- Job: covers the outlet of an underwater drone's rear thruster and keeps ropes and hands out.
- Datum: the rear face of the thruster's nozzle, z aft, on the propeller's axis.
- Nozzle face: a ring from 87.4 to 94 across, with four pilot holes for 2.2 mm thread-forming screws, 9.5 long, on radius 44.6 at 45°, 135°, 225° and 315°.
- The turning parts end at z = −11.5, the blades at z = −23.
- Load: a knock from behind, 85 N along the axis.
- The propeller's full stream passes through; what blocks it costs range.
- Sea water, sun, quay walls. It comes off to clear a fouled propeller.
- 800 a year, two on each drone.

Stream and strength pull against each other, so the ribs stand edge-on to the flow: twelve, about 2 mm thick and 4 to 5 deep. They cover some 15% of the outlet. From the rim they lean back to a hollow tail cone 32 across that ends at z = 29 and takes the knocks. Shared evenly, 85 N gives 7 N per rib; over 28 mm that bends its foot to about 30 MPa, which glass-filled nylon bears even when soaked.

The windows are up to 20 mm wide at the rim. Hands and thick ropes stay out; a finger or a thin line doesn't, and more ribs would cost thrust. The blades turn only 23 mm inside the rim, so a finger that goes in reaches them and can be cut. The cage doesn't prevent that: slots that would are at most 8 mm wide (ISO 13857), which takes 26 ribs and covers a third of the outlet. So the tail cone's round end carries a warning triangle, 17 mm wide, that faces a hand from behind. It is sunk 0.5 mm into the 2.2 mm wall, where knocks don't soon rub it off, and filled with black two-part paint. The cage is screwed on with the triangle upright. The manual's writer is asked to explain the sign (turning blades, keep fingers out) and to have the drone switched off before anyone touches the cage or clears a propeller, even when it has stopped by itself, since it can start again.

The rim is 3 mm thick and widens to a pad at each screw. The screws sit midway between ribs, so a driver reaches them straight from behind. The ribs thicken slightly towards the nozzle, which gives the mould its draft along the axis.

The model, in CadQuery:

```python
"""Rear cage."""

import math
import cadquery as cq

NOZZLE_R = 43.2
GUARD_R = 47.5
NOZZLE_Y = (342, 387)
TAIL_Y = 416
GUARD_RIBS = 12
RIB_T = 2
GUARD_SCREW_R = 44.6
SIGN_R, SIGN_LINE, SIGN_DEPTH = 11, 1.4, 0.5  # the warning triangle: to its sharp corners, width of its lines, depth


def polar(r, angle):
    return r * math.cos(math.radians(angle)), r * math.sin(math.radians(angle))


def outline(points, radius=0):
    """A closed sketch through points; a point with a third number has a corner of that radius."""
    corners = [p[:2] for p in points]
    sketch = cq.Sketch().polygon([*corners, corners[0]])
    for p in points:
        if r := p[2] if len(p) > 2 else radius:
            sketch = sketch.reset().vertices(cq.selectors.NearestToPointSelector((p[0], p[1], 0))).fillet(r)
    return sketch.reset()


def round_piece(points):
    """A round piece from its half section (r, z)."""
    return cq.Workplane("XZ").placeSketch(outline(points)).revolve(360, (0, 0, 0), (0, 1, 0))


def cage(band, z0, z1):
    """Ribs cut from a revolved band; they thicken from z0 to z1."""
    thin = RIB_T / 2
    thick = thin + abs(z1 - z0) * math.tan(math.radians(0.7))
    rib = (
        cq.Workplane("YZ", origin=(9, 0, 0))
        .polyline([(-thick, z1), (thick, z1), (thin, z0), (-thin, z0)])
        .close()
        .extrude(42)
    )
    ribs = rib
    for i in range(1, GUARD_RIBS):
        ribs = ribs.union(rib.rotate((0, 0, 0), (0, 0, 1), i * 360 / GUARD_RIBS))
    return ribs.intersect(round_piece(band))


def guard_screws():
    return [polar(GUARD_SCREW_R, a) for a in range(45, 360, 90)]


def warning_sign(tip):
    """A triangle with an exclamation mark, to be sunk into the tail cone's round end; y is up."""
    base = cq.Workplane("XY", origin=(0, 0, tip - 5))
    outer = outline([polar(SIGN_R, a) for a in (90, 210, 330)], radius=1.5)
    inner = outline([polar(SIGN_R - 2 * SIGN_LINE, a) for a in (90, 210, 330)], radius=0.5)
    sign = (
        base.placeSketch(outer).extrude(6)
        .cut(base.placeSketch(inner).extrude(6))
        .union(base.center(0, 1.8).rect(SIGN_LINE, 5).extrude(6))
        .union(base.center(0, -2.4).circle(0.8).extrude(6))
    )
    # its floor is the tail cone's outside, lowered by the sign's depth
    floor = [(0, 12.5), (15.9, 12.5), (11, tip, 11), (0, tip)]
    return sign.cut(round_piece([(r, z - SIGN_DEPTH, *corner) for r, z, *corner in floor]))


CAGE_RIB_FRONT = [(NOZZLE_R, 0), (14.5, 13)]

tip = TAIL_Y - NOZZLE_Y[1]
ring = round_piece([(NOZZLE_R + 0.5, 0), (GUARD_R - 0.5, 0), (GUARD_R - 0.6, 3), (NOZZLE_R + 0.7, 3)])
tail_cone = round_piece([(13.7, 6), (15.7, 6), (15.9, 12.5), (11, tip, 11), (0, tip), (0, tip - 2.2), (9.3, tip - 2.2, 8.8), (13.5, 12.5)])
screws = cq.Workplane("XY").pushPoints(guard_screws())
screw_heads = cq.Workplane("XY", origin=(0, 0, 3)).pushPoints(guard_screws())

result = (
    ring
    .union(tail_cone)
    .union(cage([(13, 19), (GUARD_R - 1, 2.9), (GUARD_R - 1, 0), *CAGE_RIB_FRONT], 20, -1))
    .union(screws.circle(2.8).extrude(3))
    .cut(screw_heads.circle(4.8 / 2).extrude(5))
    .cut(screws.circle(2.4 / 2).extrude(3))
    .cut(warning_sign(tip))
)
```
